Two ends of a drive belt lie teeth down in a grooved jaw, and a part is needed to keep them there while the motor pulls with up to 100 N. The jaw is 30 mm long and has two M3 threads 18 apart in a flat shoulder. From the line of those screws, a carriage face stands 3.3 mm to one side; on the other the belt lies from 2.7 to 11.7, and a fixed wall follows at 12.7. The belt's back stands 0.1 above the shoulder. Technicians will undo it when they change the belt; 150 a year.

This can be a flat plate, because the jaw's teeth carry the pull and the plate only stops them from climbing out. It presses from one side of the belt, like a short cantilever, so I take stainless steel: nearly three times as stiff as aluminium at the same 1.52 mm, and with no coating to wear where screw heads turn.

It is as long as the jaw, 30 mm. Across, it runs from 3.2 mm on the carriage's side to 11.8 on the other. That covers the whole belt, supports the 5.5 mm screw heads, and leaves 0.1 to the carriage and 0.9 to the wall. Two 3.4 mm holes take the screws. Tightened down to the shoulder, the plate squeezes the belt by 0.1, so nobody has to judge the force.

Laser cutting gives the outline and holes in one pass. Tumbling takes off the edges.

The part in build123d (millimetres):

```python
"""Belt clamp. Origin between its screws."""

import math
from build123d import *

X, Y, Z = Vector(1, 0, 0), Vector(0, 1, 0), Vector(0, 0, 1)
CUT = Mode.SUBTRACT
SHEET = 1.52
CLEAR = {3: 3.4, 4: 4.5, 5: 5.5, 6: 6.6}
CLAMP_L = 30
CLAMP_W = 15
CLAMP_EDGE = 3.2
CLAMP_HOLES = 18


def grid(xs, ys, zs):
    """Every point that the listed coordinates give."""
    xs, ys, zs = [v if isinstance(v, (list, tuple)) else [v] for v in (xs, ys, zs)]
    return [Vector(x, y, z) for x in xs for y in ys for z in zs]


def both(half, middle=0):
    return [middle - half, middle + half]


def frame(point, z_dir=Z, x_dir=None):
    z_dir = Vector(z_dir)
    return Plane(origin=point, z_dir=z_dir, x_dir=x_dir or (Y if abs(z_dir.X) > 0.9 else X))


def level(z=0):
    return frame((0, 0, z))


def shape(*corners):
    """A polygon; a third number rounds that corner."""
    with BuildSketch() as sketch:
        Polygon(*[c[:2] for c in corners], align=None)
        for u, v, *radius in corners:
            if radius and radius[0]:
                fillet(sketch.vertices().sort_by_distance((u, v, 0))[0], radius[0])
    return sketch.sketch


def oblong(u0, u1, v0, v1, r=0):
    return shape((u0, v0, r), (u1, v0, r), (u1, v1, r), (u0, v1, r))


def prism(plane, sketch, depth, mode=Mode.ADD):
    extrude(plane * sketch, amount=abs(depth), dir=plane.z_dir * math.copysign(1, depth), mode=mode)


def rod(points, along, d, length, mode=Mode.ADD):
    with Locations(*[frame(p, along) for p in points]):
        Cylinder(d / 2, length, align=(Align.CENTER, Align.CENTER, Align.MIN), mode=mode)


def drill(points, along, d, depth):
    rod(points, along, d, depth, CUT)


length = CLAMP_L
holes = CLAMP_HOLES

with BuildPart() as clamp:
    prism(level(), oblong(*both(length / 2), -CLAMP_EDGE, CLAMP_W - CLAMP_EDGE, 1.5), SHEET)
    drill(grid(both(holes / 2), 0, 0), Z, CLEAR[3], SHEET)

result = clamp.part
```
